Carries the turning shaft of a robot's hand, and the small servo that drives it through a gear pair. Datum: the shaft's axis at the forearm's mounting face, z toward the hand.

- Two bearings 15 × 24 × 5 mm for the shaft, as far apart as the room allows.
- Forearm: three M3 inserts in the mounting face at (±17, 0) and (0, −17).
- The servo's output is parallel to the shaft, 14.5 mm away at (5.9, 13.2), on the forearm's side. Its two M2 screws come from there at (14.4, 13.2) and (−14.6, 13.2).
- The forearm is printed and can't hold the gears' distance.
- Room: 44.6 mm across to z = 4.6, then a 28.3 mm hole in the end wall, which ends at z = 43.
- Bending at the wrist: 1.6 N m.
- 200 a year, greased, indoors.

Since the printed forearm can't fix the gears' distance, one metal part must hold both shaft and servo. It is turned from aluminium, with both bearing seats bored in one chucking so that they line up.

The seats are at the two ends of a 42 mm body, which puts the bearings' middles 37 mm apart. A bending of 1.6 N m then loads each with only 1.6 / 0.037 = 43 N. Between the seats the bore narrows to 21.5 mm, and the steps locate the outer rings. The body is 28 mm outside, so it passes the end wall and leaves 2 mm round the bearings.

A 44 mm flange, 4 mm thick, lies on the forearm's face. It has three 3.4 mm holes for the forearm's screws and two M2 threads for the servo. With those screws loose, the servo can be slid into mesh on the bench and then tightened, before the unit goes into the arm.

CAD program (build123d, mm):

```python
"""Wrist housing. Here z runs from the hand toward the forearm, whose mounting face is at z = -151, and x is the reverse of the brief's; y is the same."""

from collections import namedtuple
from build123d import *

WRIST = 194
MICRO_OFF = 6
EAR_PITCH = 29
N7 = 0.01
PITCHES = {2: 0.4, 2.5: 0.45, 3: 0.5, 4: 0.7, 5: 0.8, 6: 1}
WRIST_MODULE = 0.5
WRIST_TEETH = 40
WRIST_PINION_TEETH = 18
WRIST_TURN = 114
WRIST_FLANGE = 151
WRIST_FLANGE_D, WRIST_SCREWS = 44, [(17, 0), (-17, 0), (0, -17)]
Z = Vector(0, 0, 1)
CUT = Mode.SUBTRACT
Drill = namedtuple("Drill", "at way d depth kind", defaults=["through"])  # kind: through, fit (drilled to size), flat, blind, ream, tap, blind tap, sunk


def rod(at, way, d, length):
    return Solid.make_cylinder(d / 2, length, Plane(at, z_dir=way))


def drill(holes):
    """Cuts holes into the part that is being built. A blind thread is drilled two and a half pitches deeper."""
    tools = []
    for at, way, d, depth, kind in holes:
        at, way = Vector(at), Vector(way)
        tools.append(rod(at, way, d, depth))
        if kind == "blind tap":
            d, depth = d - PITCHES[d], depth + 2.5 * PITCHES[d]
            tools.append(rod(at, way, d, depth))
        if kind.startswith("blind"):
            tools.append(Solid.make_cone(d / 2, 0, 0.3 * d, Plane(at + way * depth, z_dir=way)))
        if kind == "sunk":
            tools.append(Solid.make_cone(d, d / 2, d / 2, Plane(at, z_dir=way)))
    add(tools, mode=CUT)


def down(points, top, d, depth, kind="through"):
    """Holes that go down from the height top."""
    return [Drill((x, y, top), -Z, d, depth, kind) for x, y in points]


def stepped(rows, lead=0.4, inside=False):
    """The line (radius, z) of a shaft or bore from rows (diameter, from, to), with a lead-in at each corner that stands out."""
    line, way = [], -1 if inside else 1
    for k, (d, a, b) in enumerate(rows):
        free = [not 0 <= n < len(rows) or way * (d - rows[n][0]) > 2 * lead for n in (k - 1, k + 1)]
        line += [(d / 2 - way * lead, a), (d / 2, a + lead)] if free[0] else [(d / 2, a)]
        line += [(d / 2, b - lead), (d / 2 - way * lead, b)] if free[1] else [(d / 2, b)]
    return line


def spin(outer, inner=None, mode=Mode.ADD):
    """Revolves an outer line, and a bore's if there is one, about z into the part that is being built."""
    with BuildSketch(Plane.XZ) as half:
        Polygon(*outer, *(inner or [(0, outer[0][1]), (0, outer[-1][1])])[::-1], align=None)
    revolve(half.sketch, Axis.Z, mode=mode)


def shifted(points, x, y):
    return [(a + x, b + y) for a, b in points]


def turned(points, turn):
    return [tuple(Vector(p).rotate(Axis.Z, turn))[:2] for p in points]


WRIST_SERVO = turned([(WRIST_MODULE * (WRIST_TEETH + WRIST_PINION_TEETH) / 2, 0)], WRIST_TURN)[0]
MICRO_EARS = (MICRO_OFF - EAR_PITCH / 2, MICRO_OFF + EAR_PITCH / 2)
WRIST_EARS = shifted([(x, 0) for x in MICRO_EARS], *WRIST_SERVO)
WRIST_HOUSING_LINES = (stepped([(28, 1 - WRIST, -WRIST_FLANGE - 4), (WRIST_FLANGE_D, -WRIST_FLANGE - 4, -WRIST_FLANGE)], 0.3),
                       stepped([(24 - N7, 1 - WRIST, 6 - WRIST), (21.5, 6 - WRIST, -WRIST_FLANGE - 5), (24 - N7, -WRIST_FLANGE - 5, -WRIST_FLANGE)], 0.3, True))  # seats for 6802
WRIST_HOUSING_HOLES = down(WRIST_SCREWS, -WRIST_FLANGE, 3.4, 4) + down(WRIST_EARS, -WRIST_FLANGE, 2, 4, "tap")  # it carries the servo too

with BuildPart() as housing:
    spin(*WRIST_HOUSING_LINES)
    drill(WRIST_HOUSING_HOLES)

result = housing.part
```
